A robot's tray frame stands on each side of the chassis and must come off with plain tools. This rail is the frame's foot.

Datum: y from the robot's centre to the rear, z from the chassis rim.

- Rim: a flat steel strip up to the body's side, with three M5 threads at y −162, 23 and 208, on the middle of the rail. Inward of the threads it is flat for 9 mm, then bends down.
- Front: a leg of 25 × 30 mm tube, leaning back 14.5° from vertical. Its rear face passes y −238.6 at z 15.
- Rear: an upright post, 25 mm wide, with its front face at y 252.5.
- Both are welded to the rail.
- Load: 190 N upwards and up to 35 N·m of sideways tilt from a side push, 400 N downwards.
- Screws may not stand out where plates and cloths pass. Openings get sealed afterwards.
- 400 a year, the same left and right.

The rail continues the leg's own section, a 25 × 30 mm S235 tube with 1.5 mm wall, so the shop stocks one size. It is sawn square at the rear and at 14.5° at the front, which lets both ends butt flat for welding. At mid-height it is 491 mm long.

The screws hide inside. Each of the three places has a 10 mm hole in the top wall and a 6 mm hole in the bottom wall. An M5 cap head, 8.5 mm across, drops through the upper hole and clamps the lower wall, with the key following it. Clamping only that wall avoids crushing the tube. The 6 mm holes give the welded frame half a millimetre of play each way.

Tilt loads the screws most: the rail bears on the rim only 9 mm inward of them, where the rim bends down, and 9.5 mm outward, where the tube's corner begins. 35 N·m over 9 mm, shared by three, is about 1300 N each, and the 190 N upwards adds 63 N. M5 bears that; the thin wall needs a proof load. The drilling is symmetrical, so both sides use one part.

CAD program (CadQuery, mm):

```python
"""Foot rail. Here z = 0 is the tube's mid-height, 15 mm above the chassis rim."""

import math
import cadquery as cq

WIDE = {4: 5, 5: 6}  # clearance holes over the nuts of a weldment
TUBE_W, TUBE_D, TUBE_WALL, TUBE_R = 25, 30, 1.5, 3
LEG_Y = -258
LEG_LEAN = 14.5
POST_Y, POST_D = 260, 15
FOOT_SCREW_YS, FOOT_ACCESS = [-162 + 185 * k for k in range(3)], 10


def cos(angle):
    return math.cos(math.radians(angle))


def tan(angle):
    return math.tan(math.radians(angle))


def pierce(points, diameter, depth):
    """Holes from the XY plane along its normal; a negative depth goes against it."""
    return cq.Workplane("XY").pushPoints(points).circle(diameter / 2).extrude(depth)


def rounded_bar(across, deep, radius):
    return (
        cq.Workplane("XZ", origin=(0, RAIL_REAR_Y, 0))
        .rect(across, deep)
        .extrude(RAIL_REAR_Y - LEG_Y)
        .edges("|Y")
        .fillet(radius)
    )


RAIL_FRONT_Y = LEG_Y + TUBE_D / 2 / cos(LEG_LEAN) + TUBE_D / 2 * tan(LEG_LEAN)
RAIL_REAR_Y = POST_Y - POST_D / 2

# everything in front of the leaning leg
front = (
    cq.Workplane("YZ")
    .polyline([
        (RAIL_FRONT_Y - TUBE_D * tan(LEG_LEAN), -TUBE_D),
        (RAIL_FRONT_Y + TUBE_D * tan(LEG_LEAN), TUBE_D),
        (LEG_Y - TUBE_D, TUBE_D),
        (LEG_Y - TUBE_D, -TUBE_D),
    ])
    .close()
    .extrude(TUBE_W, both=True)
)

foot_screws = [(0, y) for y in FOOT_SCREW_YS]

rail = (
    rounded_bar(TUBE_W, TUBE_D, TUBE_R)
    .cut(rounded_bar(TUBE_W - 2 * TUBE_WALL, TUBE_D - 2 * TUBE_WALL, TUBE_R - TUBE_WALL))
    .cut(front)
    .cut(pierce(foot_screws, FOOT_ACCESS, TUBE_D))
    .cut(pierce(foot_screws, WIDE[5], -TUBE_D))
)

result = rail
```
